Behind the guitar's neck, a capo has a hinged jaw that carries a rubber pad and is pushed up by a roller. Please design the jaw.

Datum: its pivot, with x away from the neck and z toward the strings.
- Pivot pin: 1.7 mm, stepping to 1.2 mm in the far side. It passes through a bar 4.8 mm wide and 4.2 mm deep, which leans 67 degrees from x. The jaw must swing open by 25 degrees or more.
- Pad: 26.4 x 6.8 mm with round ends, its middle at x = -33.6. Its base is curved at 32.4 mm about (-33.6, 21.6). A 3.5 mm stem, 10.1 mm further from the pivot, goes through the jaw parallel to z and ends in a 4.4 mm head.
- Roller: 7.6 mm across, tread 4.8 mm, at (-14.9, -12.1) when shut. It rolls in from under the pad and must be guided sideways.

The pad carries 50 N, the roller 90 N and the pin 50 N, at times double. Sweat is constant. Make 30,000 a year.

I forge the jaw in brass, 9 mm wide and 3 mm thick, then tumble and nickel plate it. Over the roller, 50 N at 17 mm makes 850 N·mm on a section of about 10 mm³, or 85 MPa. Double load comes near yield, and is to be tested.

A straight arm runs from the pivot to a curved end that follows the pad. It is struck flat, so the dies can form both shallow pockets: a pad seat 0.4 mm deep with 0.2 mm of play all round, and a roller channel 0.4 mm deep and 5.1 mm wide, which guides the tread with 0.3 mm of play. 

Milling then cuts a 5.0 mm fork for the bar, leaving 2 mm lugs. Its round root lies at x = -11.6 and lets the jaw open 28 degrees before it meets the bar. The stem's hole is 3.6 mm, so the head catches behind it. The pivot holes are 1.8 and 1.3 mm, to suit the stepped pin.

The model, in FreeCAD:

```python
"""Jaw. The origin is the centre of its curve, with z through the middle of the pad; the pivot, the brief's datum, is at x = 33.6, z = -21.6."""

from math import cos, radians, sin, sqrt
import FreeCAD as App
import Part
from FreeCAD import Vector

BAR_WIDTH = 4.8
EDGE_R = 0.6
FORK_WIDTH = BAR_WIDTH + 0.2
JAW_THICK, JAW_WIDTH = 3, 9
JAW_R, JAW_ARM, JAW_EYE = 33.5, 21.7, 0.7
JAW_SWEEP, JAW_NOSE = 24.3, 23.5  # degrees from the middle of the pad to the straight arm, and to the round nose
JAW_TIP, JAW_TIP_R = 15, 3.5
JAW_FORK = 11.6  # root from the pivot
CHANNEL_WIDTH, CHANNEL_DEPTH = 5.1, 0.4
CHANNEL_SWEEP, CHANNEL_RUN_OUT = 20, 8
PAD_LENGTH = 26.4
PAD_WIDTH = 6.8
SEAT_DEPTH, SEAT_PLAY = 0.4, 0.4
BUMPER_X = -10.1
STEM_HOLE = 3.6
ROLLER_EDGE = 0.7
JAW_SHANK = 1.7
RIVET_PLAY = 0.1
RIVET_STEP = 0.5  # shank less tail


def polar(length, angle):
    """A step in the side view, at an angle above +x."""
    return Vector(length * cos(radians(angle)), 0, length * sin(radians(angle)))


def line(start, end):
    return Part.LineSegment(start, end).toShape()


def arc(start, middle, end):
    return Part.Arc(start, middle, end).toShape()


def slot(x, length, width, depth):
    """A round-ended slot along x, from z = 0 down."""
    r = width / 2
    a = length / 2 - r
    outline = Part.Wire([
        line(Vector(x - a, -r, 0), Vector(x + a, -r, 0)),
        arc(Vector(x + a, -r, 0), Vector(x + a + r, 0, 0), Vector(x + a, r, 0)),
        line(Vector(x + a, r, 0), Vector(x - a, r, 0)),
        arc(Vector(x - a, r, 0), Vector(x - a - r, 0, 0), Vector(x - a, -r, 0)),
    ])
    return Part.Face(outline).extrude(Vector(0, 0, -depth))


def pivot_holes(shank):
    """Diameters in the far lug, for the tail, and in the near lug, for the shank."""
    return round(shank - RIVET_STEP + RIVET_PLAY, 2), round(shank + RIVET_PLAY, 2)


JAW_KNEE = polar(JAW_R, JAW_SWEEP - 90)
JAW_HOLE = JAW_KNEE + polar(JAW_ARM, JAW_SWEEP)
SEAT_R = JAW_R - JAW_THICK / 2 + SEAT_DEPTH
CHANNEL_R = JAW_R + JAW_THICK / 2 - CHANNEL_DEPTH


def make_jaw_forging():
    """Struck flat; the narrow band between its rounded edges is where the flash is trimmed."""
    seat = slot(0, PAD_LENGTH + SEAT_PLAY, PAD_WIDTH + SEAT_PLAY, JAW_R).common(  # for the pad
        Part.makeCylinder(SEAT_R, JAW_WIDTH, Vector(0, -JAW_WIDTH / 2, 0), Vector(0, 1, 0))
    )

    half = JAW_THICK / 2
    inner, outer = JAW_R - half, JAW_R + half
    knee_angle, nose_angle = JAW_SWEEP - 90, -JAW_NOSE - 90
    eye = JAW_KNEE + polar(JAW_ARM + JAW_EYE, JAW_SWEEP)
    nose = polar(JAW_R, nose_angle)
    plan = Part.makeBox(2 * JAW_R, JAW_WIDTH, 2 * JAW_R, Vector(-JAW_TIP, -JAW_WIDTH / 2, -2 * JAW_R))
    plan = plan.makeFillet(JAW_TIP_R, [e for e in plan.Edges if e.BoundBox.ZLength > JAW_R])

    outer_nose, outer_knee = polar(outer, nose_angle), polar(outer, knee_angle)
    inner_nose, inner_knee = polar(inner, nose_angle), polar(inner, knee_angle)
    outer_eye, inner_eye = eye + polar(half, knee_angle), eye - polar(half, knee_angle)
    profile = Part.Wire([
        arc(outer_nose, polar(outer, -90), outer_knee),
        line(outer_knee, outer_eye),
        arc(outer_eye, eye + polar(half, JAW_SWEEP), inner_eye),
        line(inner_eye, inner_knee),
        arc(inner_knee, polar(inner, -90), inner_nose),
        arc(inner_nose, nose + polar(half, nose_angle - 90), outer_nose),
    ])
    profile.translate(Vector(0, -JAW_WIDTH, 0))
    jaw = Part.Face(profile).extrude(Vector(0, 2 * JAW_WIDTH, 0)).common(plan)
    jaw = jaw.makeFillet(EDGE_R, [e for e in jaw.Edges if isinstance(e.Curve, Part.Circle)])
    jaw = jaw.cut(seat)

    # The roller's channel starts in the fork and runs out below the pad
    knee = polar(CHANNEL_R, JAW_SWEEP - 90)
    start = knee + polar(JAW_ARM - JAW_FORK + FORK_WIDTH, JAW_SWEEP)
    curve_end = polar(CHANNEL_R, JAW_SWEEP - 90 - CHANNEL_SWEEP)
    run_out = curve_end + polar(CHANNEL_RUN_OUT, JAW_SWEEP - CHANNEL_SWEEP + 180)
    path = Part.Wire([
        line(start, knee),
        arc(knee, polar(CHANNEL_R, JAW_SWEEP - 90 - CHANNEL_SWEEP / 2), curve_end),
        line(curve_end, run_out),
    ])

    def at(across, out):
        """A point of the section, from the middle of the channel's floor."""
        return start + Vector(0, across, 0) + polar(out, JAW_SWEEP - 90)

    w, r = CHANNEL_WIDTH / 2, ROLLER_EDGE
    m = r * (1 - sqrt(0.5))
    section = Part.Wire([
        line(at(r - w, 0), at(w - r, 0)),
        arc(at(w - r, 0), at(w - m, m), at(w, r)),
        line(at(w, r), at(w, JAW_THICK)),
        line(at(w, JAW_THICK), at(-w, JAW_THICK)),
        line(at(-w, JAW_THICK), at(-w, r)),
        arc(at(-w, r), at(m - w, m), at(r - w, 0)),
    ])
    channel = path.makePipeShell([section], True, False)
    return jaw.cut(channel)


fork = slot(JAW_HOLE.x, 2 * JAW_FORK, FORK_WIDTH, 2 * JAW_R)
stem_hole = Part.makeCylinder(STEM_HOLE / 2, 2 * JAW_R, Vector(BUMPER_X, 0, -2 * JAW_R))
tail_hole, shank_hole = pivot_holes(JAW_SHANK)

result = (
    make_jaw_forging()
    .cut(fork)
    .cut(stem_hole)
    .cut(Part.makeCylinder(tail_hole / 2, JAW_WIDTH, JAW_HOLE, Vector(0, 1, 0)))
    .cut(Part.makeCylinder(shank_hole / 2, JAW_WIDTH, JAW_HOLE, Vector(0, -1, 0)))
)
Part.show(result)
```
